- Clamps the outer ring of the bearing on which an arm's wrist rolls, and keeps dirt out of it.
- Distances run toward the hand from the bearing's rear face.
- Bearing: 80 × 96 × 8 mm. Its outer ring rests against the end of a fixed carrier, which is 95.9 mm across over its last 2 mm.
- Carrier: external thread M99 × 1 from −10 to −2.
- Seal to be housed: 85 × 95 × 5 mm, with a dust lip. It runs on the wrist's 85 mm land, which ends at 15.5.
- From 15.5 on, the turning wrist is 98 mm across, with two opposite flats 96 mm apart. From 25 on, a cable cover on each flat stands out to 55 mm from the axis and turns with the wrist.
- The load and hand tilt the bearing with about 40 N·m. The wrist turns endlessly, at up to 60°/s.
- Rain, splashes and grit.
- Tightened with a hook spanner from outside.
- 20 a year.

One ring does three jobs in a row: thread, bearing seat and seal seat. Having both seats in one piece keeps seal and bearing close to one axis. Tilting pulls one side of the ring with only 40 / 0.09 = 0.44 kN, so 6061 and 6.5 mm of M99 × 1 thread are ample.

**Clamping.** A 2 mm lip presses on the bearing's front face. The bearing seat also slips over the carrier's end, which centres it. The nut's inner step stands 0.5 mm clear of the end of the carrier's thread, so the force goes into the ring.

**Sealing.** The lip's other side backs the seal. Beyond it a skirt reaches out to 24 mm and covers the turning wrist with a 0.3 mm gap, which widens to 1.3 mm over the wrist's two flats. It ends 1 mm short of the cable covers. Grit meets that narrow gap before it reaches the seal. What gets through, mostly at the flats, is left to the seal's dust lip.

**Tightening.** Two 4 mm holes, 2.5 mm deep, take the hook spanner. They lie over the bearing seat, where the wall is 4.5 mm thick, and so don't break through. A stock spanner for 105 mm has a thicker pin, which must be ground to 3.9 mm across and 2.3 mm long. A sealing threadlocker keeps the nut from working loose and water out of its thread.

The nut is anodised against weather.

The part in build123d (millimetres):

```python
"""Bearing nut. Screws onto the carrier, M99 x 1, and clamps the outer ring of the forearm roll bearing; its skirt keeps grit from the lip seal that it carries.
Z runs toward the hand from the wrist's pitch axis, so the bearing's rear face lies at z = -96."""

from math import cos, hypot, radians, sin
from build123d import *

LEAD = 0.5  # lead-in chamfer
RING_FIT = 0.03
TUBE_END = -106
NUT_R, NUT_FRONT, SKIRT_R, SKIRT_FRONT, NUT_SEAM = 52.5, -85, 51.5, -72, (50.5, 2)
HOOK_HOLE, HOOK_DEEP, HOOK_AT = 4, 2.5, -91  # for a hook spanner with a round pin
ROLL_BEARING, ROLL_BEARING_AT, NUT_THREAD = (80, 96, 8), -96, 99  # crossed roller bearing
ROLL_SEAL = (85, 95, 5)
ROLL_SEAL_AT = -86
YOKE_R = 49
DOWN = (Align.CENTER, Align.CENTER, Align.MAX)
CUT = Mode.SUBTRACT


def polar(r, angle):
    return r * cos(radians(angle)), r * sin(radians(angle))


def chamfered(profile):
    """The corners of a profile; a third number breaks that corner by so much."""
    points = []
    for before, corner, after in zip(profile[-1:] + profile, profile, profile[1:] + profile[:1]):
        if len(corner) == 2:
            points.append(corner)
            continue
        for other in (before, after):
            share = corner[2] / hypot(other[0] - corner[0], other[1] - corner[1])
            points.append((corner[0] + (other[0] - corner[0]) * share, corner[1] + (other[1] - corner[1]) * share))
    return points


def turned(profile, mode=Mode.ADD):
    """Revolves a profile of (radius, height) about Z."""
    with BuildSketch(Plane.XZ) as section:
        Polygon(*chamfered(profile), align=None)
    revolve(section.sketch, Axis.Z, mode=mode)


def holes(plane, points, d, depth, lead=0):
    with Locations(plane), Locations(*points):
        Cylinder(d / 2, depth, align=DOWN, mode=CUT)
        if lead:
            Cone(d / 2 - lead, d / 2 + lead, 2 * lead, align=DOWN, mode=CUT)


ROLL_BEARING_FRONT = ROLL_BEARING_AT + ROLL_BEARING[2]
OUTER_RING_R = (ROLL_BEARING[1] - RING_FIT) / 2
NUT_THREAD_END = ROLL_BEARING_AT - 3.5
BEARING_NUT = [
    (NUT_THREAD / 2, TUBE_END, LEAD), (NUT_R, TUBE_END, 1), (NUT_R, NUT_FRONT, LEAD), (NUT_SEAM[0], NUT_FRONT), (NUT_SEAM[0], NUT_FRONT + NUT_SEAM[1]), (SKIRT_R, NUT_FRONT + NUT_SEAM[1]), (SKIRT_R, SKIRT_FRONT, LEAD), (YOKE_R + 0.3, SKIRT_FRONT, 0.3),
    (YOKE_R + 0.3, ROLL_SEAL_AT + ROLL_SEAL[2]), (ROLL_SEAL[1] / 2, ROLL_SEAL_AT + ROLL_SEAL[2], LEAD), (ROLL_SEAL[1] / 2, ROLL_SEAL_AT), (OUTER_RING_R - 2.5, ROLL_SEAL_AT),
    (OUTER_RING_R - 2.5, ROLL_BEARING_FRONT), (OUTER_RING_R, ROLL_BEARING_FRONT), (OUTER_RING_R, NUT_THREAD_END + 2, LEAD), (NUT_THREAD / 2 + 0.2, NUT_THREAD_END + 2), (NUT_THREAD / 2 + 0.2, NUT_THREAD_END), (NUT_THREAD / 2, NUT_THREAD_END),
]
HOOK_PLANES = [Plane((*polar(NUT_R, a), HOOK_AT), x_dir=(0, 0, 1), z_dir=(*polar(1, a), 0)) for a in (0, 270)]

with BuildPart() as part:
    turned(BEARING_NUT)
    for plane in HOOK_PLANES:
        holes(plane, [(0, 0)], HOOK_HOLE, HOOK_DEEP)

result = part.part
```
